A spraying vehicle needs a cover along the lower flank of its tank, from the equipment tower to the nose. Positions are x toward the nose from midway between the axles and z from the ground. It lies on faces 350 mm from the centre plane: the tower's side, with M6 nuts at x = −565, z = 501, 561 and 621, and a frame rail, with M6 nuts at z = 474, x = 108, 150, 388, 430, 479 and 511. Two hoops stand on its outside at x = 129 and 409; their edges start to fold inward at z = 498 and reach full depth, 13 mm, at z = 518. The tank's flank is 318 mm from the centre plane. A bumper bracket outside needs two M6 threads at x = 604, z = 507 and x = 582, z = 482. It takes knocks from knees and gates, outdoors; 60 a year.

A panel over 1.2 m long that gets knocked needs a stiff free edge more than thick metal. I use 2 mm DC01, laser cut, folded and powder coated; no tool is needed for 60 a year.

The upper edge carries three lips, turned inward at 45 degrees by 24 mm. They stiffen it and end about 9 mm short of the tank. As they slope upward, their cut edges lie on top, where a hand can lean on them, so these edges must be deburred and rounded to about 0.5 mm before coating. Each lip follows one straight stretch, with open seams between them, so a press brake can make them one after the other.

At the tower the panel rises to z = 656, which takes in all three screws there. It falls to z = 491 before the first hoop, so its edge stays below z = 498, where the hoops' edges start to fold inward, and its lip ends at z = 515, clear of them. Clearance holes of 6.6 mm match the tower and rail nuts; the hoops' feet share four of them. The bumper bracket's two threads are pressed-in clinch nuts, as 2 mm sheet is too thin to tap. Rows of slots are cut in the same pass.

The model, in CadQuery:

```python
"""Near side panel, for the vehicle's right side as seen facing the nose.
Here x runs to the nose, y is the height from the ground (the brief's z), and z runs outward from the centre plane."""

import math
import cadquery as cq

BODY_Y = 350
SHEET = 2
PANEL_OUT = BODY_Y + SHEET
PANEL_LOW, PANEL_HIGH, PANEL_KNEE, PANEL_FOOT, LIP = 491, (-531, 656), 93, 455, 24
PANEL_SCREW_Z, PANEL_SCREW_X, TOWER_SCREWS = 474, (479, 511), ((-565, 621), (-565, 561), (-565, 501))
BUMPER_PANEL_SCREWS = ((604, 507), (582, 482))
CLEAR_M6 = 6.6
CLINCH_HOLE = 8.7
HOOP_X = (129, 409)
HOOP_SCREWS = 21
Z = cq.Vector(0, 0, 1)


def holes(d, points, skin):
    """Cutters for round holes through the sheet under a skin workplane."""
    return skin.pushPoints(points).circle(d / 2).extrude(SHEET + 1, both=True)


def slots(width, ends, skin):
    """Cutters for round-ended slots, each between the centres of its two ends."""
    pattern = skin
    for p, q in ends:
        angle = math.degrees(math.atan2(q[1] - p[1], q[0] - p[0]))
        middle = ((p[0] + q[0]) / 2, (p[1] + q[1]) / 2)
        pattern = pattern.pushPoints([middle]).slot2D(math.dist(p, q) + width, width, angle)
    return pattern.extrude(SHEET + 1, both=True)


def folded(t, into, face, *lips):
    """Bent sheet from the outer side of a face and of the lips along its edges, each as a ring of (x, y, z); the metal lies toward into.
    The bends have an inner radius of t."""
    rings = [list(face), *[list(lip) for lip in lips]]

    def sides(ring):
        return list(zip(ring, ring[1:] + ring[:1]))

    def normal(ring):
        return sum((cq.Vector(a).cross(cq.Vector(b)) for a, b in sides(ring)), cq.Vector()).normalized()

    def direction(side):
        return (cq.Vector(side[1]) - cq.Vector(side[0])).normalized()

    if normal(rings[0]).dot(into) < 0:
        rings[0].reverse()
    back, bends = {}, []
    for ring in rings[1:]:
        a, b = next(side for side in sides(rings[0]) if side[0] in ring and side[1] in ring)
        if (a, b) in sides(ring):
            ring.reverse()
        angle = normal(rings[0]).getAngle(normal(ring))
        back[a, b] = back[b, a] = 2 * t * math.tan(angle / 2)
        bends.append((a, b, math.degrees(angle)))

    solids, spans = [], {}
    for ring in rings:
        n, points = normal(ring), []
        for before, after in zip(sides(ring)[-1:] + sides(ring), sides(ring)):
            u, v = direction(before), direction(after)
            du, dv = back.get(before, 0), back.get(after, 0)
            corner = cq.Vector(after[0]) + (v * du - u * dv) * (1 / u.cross(v).dot(n))
            points.append(corner)
            clear = t / 2 if before in back and after in back else 0
            spans.setdefault(before, []).append(corner - u * clear)
            spans.setdefault(after, []).append(corner + v * clear)
        flat = cq.Face.makeFromWires(cq.Wire.makePolygon(points, close=True))
        solids.append(cq.Solid.extrudeLinear(flat, n * t))

    n = normal(rings[0])
    for a, b, angle in bends:
        start, along = cq.Vector(a), direction((a, b))
        first = sorted((p - start).dot(along) for p in spans[a, b])
        second = sorted((p - start).dot(along) for p in spans[b, a])
        root_line = start + n.cross(along) * back[a, b]
        p = root_line + along * max(first[0], second[0])
        q = root_line + along * min(first[1], second[1])
        section = cq.Face.makeFromWires(cq.Wire.makePolygon([p, q, q + n * t, p + n * t], close=True))
        centre = p + n * (2 * t)
        solids.append(cq.Solid.revolve(section, angle, centre, centre - along))
    return cq.Workplane(obj=solids[0].fuse(*solids[1:]).clean())


def inset(line, by):
    """An open line of (u, v), moved to its left with mitred corners."""
    lefts = [Z.cross(cq.Vector(q) - cq.Vector(p)).normalized() for p, q in zip(line, line[1:])]
    moves = [(a + b) * (1 / (1 + a.dot(b))) for a, b in zip(lefts[:1] + lefts, lefts + lefts[-1:])]
    return [(u + by * m.x, v + by * m.y) for (u, v), m in zip(line, moves)]


def strip(rail, other):
    """The faces between two lines of corners."""
    return [[a, b, d, c] for a, b, c, d in zip(rail, rail[1:], other, other[1:])]


RAIL_SCREWS = [(x, PANEL_SCREW_Z) for x in (*[hoop + way * HOOP_SCREWS for hoop in HOOP_X for way in (-1, 1)], *PANEL_SCREW_X)]
PANEL_FALL = (PANEL_HIGH[1] - PANEL_LOW) / (PANEL_KNEE - PANEL_HIGH[0])
LOUVRE_COLUMNS = ((-507, -392, 5), (-371, -292, 4), (-272, -193, 3), (-174, -94, 2), (-73, 4, 1))  # from, to, slots
LOUVRE_PITCH, LOUVRE_W = 26.5, 5

crease = [PANEL_HIGH, (PANEL_KNEE, PANEL_LOW), (562, PANEL_LOW), (594, 523)]
edge = inset(crease, LIP)
edge[0], edge[-1] = (edge[0][0] + 17, edge[0][1] - 17 * PANEL_FALL), (edge[-1][0] - 10, edge[-1][1] - 10)
root, rim = [(x, z, PANEL_OUT) for x, z in crease], [(x, z, PANEL_OUT - LIP) for x, z in edge]
face = [(x, z, PANEL_OUT) for x, z in ((-593, PANEL_FOOT), (-593, 652), *crease, (597, 531), (635, 531), (635, 490), (600, PANEL_FOOT))]
lips = strip(root, rim)
lips[1][2:] = [(x, PANEL_LOW + LIP, PANEL_OUT - LIP) for x in (crease[2][0] - 36, PANEL_KNEE + 11)]  # clear of the die for its neighbours


def falling(x, below):
    return (x, PANEL_HIGH[1] - below - (x - PANEL_HIGH[0]) * PANEL_FALL)


def lip_plane(k):
    along = cq.Vector(root[k + 1]) - cq.Vector(root[k])
    across = cq.Vector(rim[k]) - cq.Vector(root[k])
    return cq.Workplane(cq.Plane(root[k], along, along.cross(across)))


outer = cq.Workplane("XY", origin=(0, 0, PANEL_OUT))
louvres = [(falling(a, 25 + LOUVRE_PITCH * k), falling(b, 25 + LOUVRE_PITCH * k)) for a, b, count in LOUVRE_COLUMNS for k in range(count)]

panel = folded(SHEET, -Z, face, *lips)
panel = panel.edges(cq.selectors.NearestToPointSelector((-593, 652, PANEL_OUT - SHEET / 2))).fillet(22)
panel = (
    panel
    .cut(slots(LOUVRE_W, louvres, outer))
    .cut(slots(3, [((x, 481), (x + 58, 466)) for x in (182, 243, 304)], outer))
    .cut(slots(7, [((u - 5, 16), (u + 5, 16)) for u in (92, 214, 318, 420, 522)], lip_plane(0)))
    .cut(slots(7, [((u - 3, 16), (u + 3, 16)) for u in (140, 237)], lip_plane(1)))
    .cut(holes(7, [(x - PANEL_KNEE, 16) for x in PANEL_SCREW_X], lip_plane(1)))
    .cut(holes(5, [(21, 17)], lip_plane(2)))
    .cut(holes(CLEAR_M6, [*RAIL_SCREWS, *TOWER_SCREWS], outer))
    .cut(holes(CLINCH_HOLE, BUMPER_PANEL_SCREWS, outer))
)

result = panel
```
